When an overload relay trips, a solenoid plunger jumps out 3 mm. Your part turns that jump into an opened contact and a visible flag. Sizes in mm from the plunger's end, held home; heights outward.

- Plunger: 4 diameter, knurled. The solenoid's body is 7.4 below its end; its magnet holds 5 N.
- Housing: a ceiling at height 6 ends the jump. It has a 4.2 hole at (−12, 7) and an 8.8×3.8 window at (11.5, 29.5).
- Contact leaf: underside at 10.3 over the hole. Leave it free at home; lift it at least 2.
- Lid: from 18 to 20, with the same window and a 4×6 screwdriver slot at (9.1, 26) for tripping by hand. A clear cover lies at 23.
- Reset: a stem at (0, −3) comes down to height 3 and presses the plunger home, 25 N at most.
- Avoid two 8×10 blocks at (19.5, −5.2) and (−12.5, −5.2), heights −6 to 6.

4,000 a year.

One moulding links the plunger to three places: leaf, flag and reset stem. I use PBT-GF30 V0, stiff enough for long arms on one small plunger, in red so that the flag is noticed.

The body is a 3 mm plate with its top at height 3. That leaves exactly the 3 mm jump under the ceiling, and it is where the reset stem ends its stroke. The plate's outline steps round the two blocks.

A boss below grips the plunger over 6 mm. Its 3.92 mm bore on a 4 mm knurl is a press fit, so no screw is needed.

The lifter is a 3 mm post that stops 0.5 mm short of the leaf. At home the leaf's contact keeps its full force; after a trip the leaf is pushed up 2.5 mm.

The flag, 8 × 3 mm, ends 0.5 mm below the lid's face at home and stands 2.5 mm proud when tripped. Half of it is cut away underneath. The ledge that remains lets a screwdriver lift the slider off the magnet.

The part in OpenSCAD (millimetres):

```openscad
// Trip slider. z points outward. The origin is the relay's, not the plunger's:
// the plunger's end, held home, lies at (-6, -13.5, 71).

$fn = 96;
eps = 0.01;

DRAFT = 1;
GUIDE_DRAFT = 0.5;
RELAY_UNDER = 77;
RELAY_DECK = 80;
LID_UNDER = 89;
LID_TOP = 91;
SOLENOID_AT = [-6, -13.5];
FLAG_AT = [5.5, 16];
TRIP_STROKE = 3;
SLIDER_T = 3;
SLIDER_TOP = RELAY_UNDER - TRIP_STROKE;
TRIP_AT = [-10, -6.5];
TRIP_TIP_T = 0.8;
LEAF_X = 18;
LEAF_BEND = 2;
LIFTER_AT = [-18, TRIP_AT[1]];
LEAF_SLOPE = tan(LEAF_BEND);
LEAF_Z = RELAY_DECK + 2 * TRIP_TIP_T + (LEAF_X - TRIP_AT[0]) * LEAF_SLOPE;
LIFTER_TOP = LEAF_Z - (LEAF_X - LIFTER_AT[0]) * LEAF_SLOPE - 0.5;

under = SLIDER_TOP - SLIDER_T;
plan = [[-20.5, -12.5], [-12, -12.5], [-12, -19.5], [0, -19.5], [10.5, -9],
        [10.5, 18.5], [0.5, 18.5], [0.5, -4], [-20.5, -4]];
plan_hub = [5, -8];  // sees the whole outline

// The outward normal of an edge of an anticlockwise polygon.
function normal(a, b) = [b[1] - a[1], a[0] - b[0]] / norm(b - a);

// The arc that rounds corner p between a and b, moved inwards by inset.
function corner(a, p, b, r, inset) =
    let (
        n1 = normal(a, p),
        n2 = normal(p, b),
        turn = atan2(n1[0] * n2[1] - n1[1] * n2[0], n1 * n2),
        side = sign(turn),
        centre = p - side * r * (n1 + n2) / (1 + n1 * n2),
        start = atan2(n1[1], n1[0]),
        steps = max(1, round(abs(turn) * $fn / 360))
    )
    [for (i = [0:steps])
        let (angle = start + turn * i / steps)
        centre + (side * r - inset) * [cos(angle), sin(angle)]];

// A polygon, anticlockwise, with round corners.
function outline(points, r, inset = 0) =
    let (n = len(points))
    [for (i = [0:n - 1])
        each corner(points[(i + n - 1) % n], points[i], points[(i + 1) % n], r, inset)];

// Extrudes a rounded outline from z0 up to z1, narrowing by the draft.
// The end faces are fans of triangles around the hub.
module drafted(points, hub, r, z0, z1, draft = DRAFT) {
    low = outline(points, r);
    high = outline(points, r, (z1 - z0) * tan(draft));
    n = len(low);
    polyhedron(
        points = concat([for (p = low) [p[0], p[1], z0]],
                        [for (p = high) [p[0], p[1], z1]],
                        [[hub[0], hub[1], z0], [hub[0], hub[1], z1]]),
        faces = [for (i = [0:n - 1])
                    let (j = (i + 1) % n)
                    each [[i, j, 2 * n],
                          [j + n, i + n, 2 * n + 1],
                          [i, i + n, j + n],
                          [i, j + n, j]]],
        convexity = 4);
}

// A block from z0 up to z1, with round corners if r is given.
module slab(w, h, z0, z1, at, r = 0, draft = DRAFT) {
    inset = (z1 - z0) * tan(draft);
    translate([at[0], at[1], z0])
        if (r > 0)
            hull()
                for (x = [-1, 1], y = [-1, 1])
                    translate([x * (w / 2 - r), y * (h / 2 - r), 0])
                        cylinder(h = z1 - z0, r1 = r, r2 = r - inset);
        else
            linear_extrude(height = z1 - z0, scale = [1 - 2 * inset / w, 1 - 2 * inset / h])
                square([w, h], center = true);
}

// A round post from z0 up or down to z1, narrowing towards z1.
module post(d, z0, z1, at, draft = DRAFT) {
    tip = d / 2 - abs(z1 - z0) * tan(draft);
    translate([at[0], at[1], min(z0, z1)])
        cylinder(h = abs(z1 - z0),
                 r1 = z1 > z0 ? d / 2 : tip,
                 r2 = z1 > z0 ? tip : d / 2);
}

module bore(d, z0, z1, at) {
    post(d, z0, z1, at, draft = 0);
}

// Leaves a ledge on the flag: a screwdriver under it lifts the slider off its magnet.
module test_notch() {
    slab(8, 7, under - eps, LID_UNDER - 0.5, FLAG_AT + [-4, 0]);
}

difference() {
    union() {
        drafted(plan, plan_hub, 1, under, SLIDER_TOP);
        post(8.5, under, under - 6, SOLENOID_AT);
        post(3, SLIDER_TOP, LIFTER_TOP, LIFTER_AT, GUIDE_DRAFT);
        slab(8, 3, SLIDER_TOP, LID_TOP - 0.5, FLAG_AT, r = 0.6, draft = GUIDE_DRAFT);
    }
    bore(3.92, under - 6 - eps, under, SOLENOID_AT);
    test_notch();
}
```
